The lever that the inside door handle pulls has to come back by itself. Design its return spring, 180,000 a year.

Origin is the lever's pivot. Round it stands a post of 8 mm diameter, 3.9 mm high, under an 11 mm head. The lever's hub, 7 mm in radius, turns just below the post, and its sheet is 2 mm thick. Below that lies a fixed 2 mm plate with a 2.2 mm hole at (5.6, 8.9); its underside is 4.1 mm below the lever's top face.

The lever has an upright lug. At rest its nearest corner is at (-16.0, 7.6), and it rises 7 mm above the lever's top face. At full pull it has turned 34° clockwise.

We want 30 to 60 N mm at rest and no more than 130 N mm at full pull. The coil must not grip the post. Damp, 100,000 cycles.

With 3.9 mm of height on the post, I use 1 mm spring wire: 2.35 turns make a coil about 3.6 mm high. The mean radius is 5 mm, so the bore is 9 mm. The pull winds the coil tighter, and over 34° the bore shrinks to about 8.6 mm, still clear of the 8 mm post.

The rate is 206,000 × 1⁴ / (10.8 × 10 × 2.66) = 717 N mm per turn, or 2.0 N mm per degree. Wound 25° at rest, the spring gives about 50 N mm, and about 117 N mm at full pull.

The lower leg runs 9.2 mm out, past the hub, and hooks 6 mm down through the fixed plate's hole, so that it can't lift out. The upper leg is straight, 20 mm long, and simply lies against the lug. It can slide there as the lever turns, and it needs no hook that could tilt off an edge.

The spring is coiled and bent from wire and coated with zinc flake. The program draws it as fitted at rest. Free, it must have 25° less wind: 2.28 turns at a mean diameter of 10.3 mm, with the upper leg 25° further anticlockwise. Coiled as drawn, it would give nothing at rest.

The part in FreeCAD (millimetres):

```python
"""Inside spring, drawn as fitted at rest: wound 25° tighter than free.

z = 0 is the middle of the lower leg's wire, 0.7 mm above the lever's top face.
"""

from math import copysign, cos, radians, sin
import FreeCAD as App
import Part
from FreeCAD import Vector


def polar(r, angle, z=0):
    return Vector(r * cos(radians(angle)), r * sin(radians(angle)), z)


class Torsion:
    """A spring of wire d, wound upward about z. Its tangent legs may end in hooks along z."""

    def __init__(self, d, radius, start, wound, legs, hooks=(0, 0)):
        self.d = d
        self.radius = radius
        self.start = start
        self.wound = wound
        self.legs = legs
        self.hooks = hooks


light_wire = 1
coil_gap = 0.1
hook_ratio = 1.5
inside_spring = Torsion(light_wire, radius=5, start=-6.8, wound=-846.8, legs=(9.2, 20), hooks=(-6, 0))


def leg_paths(spring):
    """The paths of the lower and the upper leg, from the coil outward."""
    side, rise, paths = copysign(90, spring.wound), (spring.d + coil_gap) * abs(spring.wound) / 360, []
    ends = [(spring.start, -side, 0), (spring.start + spring.wound, side, rise)]
    bend = hook_ratio * spring.d
    for (angle, turn, z), leg, hook in zip(ends, spring.legs, spring.hooks):
        origin = polar(spring.radius, angle, z)
        along = polar(1, angle + turn)
        if hook:
            up = Vector(0, 0, copysign(1, hook))
            bend_start = origin + along * (leg - bend)
            bend_middle = bend_start + along * (bend * sin(radians(45))) + up * (bend * (1 - cos(radians(45))))
            bend_end = origin + along * leg + up * bend
            tip = origin + along * leg + up * abs(hook)
            path = Part.Wire([
                Part.LineSegment(origin, bend_start).toShape(),
                Part.Arc(bend_start, bend_middle, bend_end).toShape(),
                Part.LineSegment(bend_end, tip).toShape(),
            ])
        else:
            path = Part.Wire([Part.LineSegment(origin, origin + along * leg).toShape()])
        paths.append(path)
    return paths


spring = inside_spring

pitch, turns, count = spring.d + coil_gap, abs(spring.wound) / 360, round(abs(spring.wound) / 90)
rise = pitch * turns / count
quarter = Part.makeHelix(pitch, rise, spring.radius, 0, spring.wound < 0).Edges[0]
quarters = [
    quarter.rotated(Vector(0, 0, 0), Vector(0, 0, 1), spring.start + i * spring.wound / count)
    .translated(Vector(0, 0, i * rise))
    for i in range(count)
]

first = quarters[0]
section = Part.Circle(
    first.valueAt(first.FirstParameter), first.tangentAt(first.FirstParameter), spring.d / 2
)
coil = Part.Wire(quarters).makePipeShell([Part.Wire([section.toShape()])], True, True)

result = coil
ends = sorted(
    [face for face in coil.Faces if isinstance(face.Surface, Part.Plane)],
    key=lambda face: face.CenterOfMass.z,
)
for end, path in zip(ends, leg_paths(spring)):
    result = result.fuse(path.makePipeShell([end.OuterWire], True, False))

Part.show(result)
```
